The hub takes a three-blade propeller's torque from its shaft: 135 N·m steady, 260 N·m peak, at 600 rpm. Two a year.

Distances run aft from the end face of the fixed bearing barrel, which is 72 mm outside.

- A sleeve on the shaft ends at 3 mm; the hub seats there.
- Shaft: 35 mm, ending at 100 mm. A key of 10 × 8 × 50 mm, sunk 5 mm, has its middle at 60 mm. A screw and washer clamp the hub from behind.
- Blade pack: starts at 49 mm and is 52 mm thick, with a centre hole of 56.3 mm. Six M8 screws come through from behind, 88 mm out along each blade and 22 mm to either side.

The bearing behind the barrel's end must be kept from dust and ice, without rubbing. Down to -60 °C.

Torque enters by the key. At 260 N·m the force is 260 ÷ 0.0175 = 14.9 kN on about 40 × 3 mm of keyway side, or 124 MPa. That calls for 7075-T6. The bore is 35.02 mm and 98 mm long.

A flange of 210 × 14 mm meets the blade pack and has six M8 threads. They lie 90.7 mm from the axis, which leaves 10 mm of metal outside them. Behind the flange a 56 mm boss centres the pack. It ends level with the pack and 1 mm past the shaft, so the washer clamps the hub and not the shaft.

In front an 80 mm skirt laps 8 mm over the barrel with 0.5 mm all round: a labyrinth with nothing to wear.

The hub is turned from both ends, drilled, and the keyway is broached.

CAD program (build123d, mm):

```python
"""Hub. z runs aft, and the bearing barrel's end face is at z = 460. The skirt laps the barrel's end as a labyrinth."""

from build123d import *

OUTER_BEARING = (35, 62, 14)
SUPPORT_END = 460
SUPPORT_NECK = 72
HUB_D = 80
HUB_FLANGE_D = 210
HUB_FLANGE_T = 14
HUB_BOSS = 56
SLEEVE_L = 3
STAR_T = 6
HUB_KEY = (10, 8, 50, 5, 520)
BLADES = 3
BLADE_Z = 535
TENON_T = 40
TENON_BOLTS = (88, 144)
TENON_BOLT_Y = 22
LEAD_IN = 0.5
STAR_Z = BLADE_Z - TENON_T / 2 - STAR_T
HUB_END = BLADE_Z + TENON_T / 2 + STAR_T
DOWN = (Align.CENTER, Align.CENTER, Align.MAX)


def holes(plane, spots, diameter, depth):
    with Locations(plane), Locations(*spots):
        Cylinder(diameter / 2, depth, align=DOWN, mode=Mode.SUBTRACT)


def top(z):
    return Plane.XY.offset(z)


def turned(outside, bore=(), edge=LEAD_IN):
    """Half section of a turned piece from its outside and its bore, each z, diameter, z, diameter, ..., z. Outer corners are chamfered."""
    def line(steps):
        return [(steps[k] / 2, z) for k in range(1, len(steps), 2) for z in (steps[k - 1], steps[k + 1])]

    points, outline = line(outside) + line(bore or (outside[0], 0, outside[-1]))[::-1], []
    for before, here, after in zip(points[-1:] + points, points, points[1:] + points[:1]):
        a, b = Vector(here) - Vector(before), Vector(after) - Vector(here)
        if edge and here[0] > 0 and a.cross(b).Z > 0 and min(a.length, b.length) > 2 * edge:
            outline += [Vector(here) - a.normalized() * edge, Vector(here) + b.normalized() * edge]
        else:
            outline.append(Vector(here))
    with BuildSketch(Plane.XZ) as half:
        Polygon(*outline, align=None)
    return half.sketch


def keyway_to(diameter, key):
    """How far the hub's keyway reaches from the axis."""
    return diameter / 2 - key[3] + key[1] + 0.3


def hub_keyway(diameter, key, start, end):
    with Locations((0, 0, start)):
        Box(keyway_to(diameter, key), key[0], end - start, align=(Align.MIN, Align.CENTER, Align.MIN), mode=Mode.SUBTRACT)


TENON_SPOTS = [(r, side * TENON_BOLT_Y) for r in TENON_BOLTS for side in (-1, 1)]


def round_hub(spots):
    return [tuple(Vector(spot).rotate(Axis.Z, 360 * k / BLADES))[:2] for k in range(BLADES) for spot in spots]


start, floor = SUPPORT_END - 8, SUPPORT_END + SLEEVE_L
with BuildPart() as hub:
    revolve(turned((start, HUB_D, STAR_Z - HUB_FLANGE_T, HUB_FLANGE_D, STAR_Z, HUB_BOSS, HUB_END), (start, SUPPORT_NECK + 1, floor, OUTER_BEARING[0] + 0.02, HUB_END)))
    hub_keyway(OUTER_BEARING[0], HUB_KEY, floor, HUB_END)
    holes(top(STAR_Z), round_hub(TENON_SPOTS[:2]), 8, HUB_FLANGE_T)

result = hub.part
```
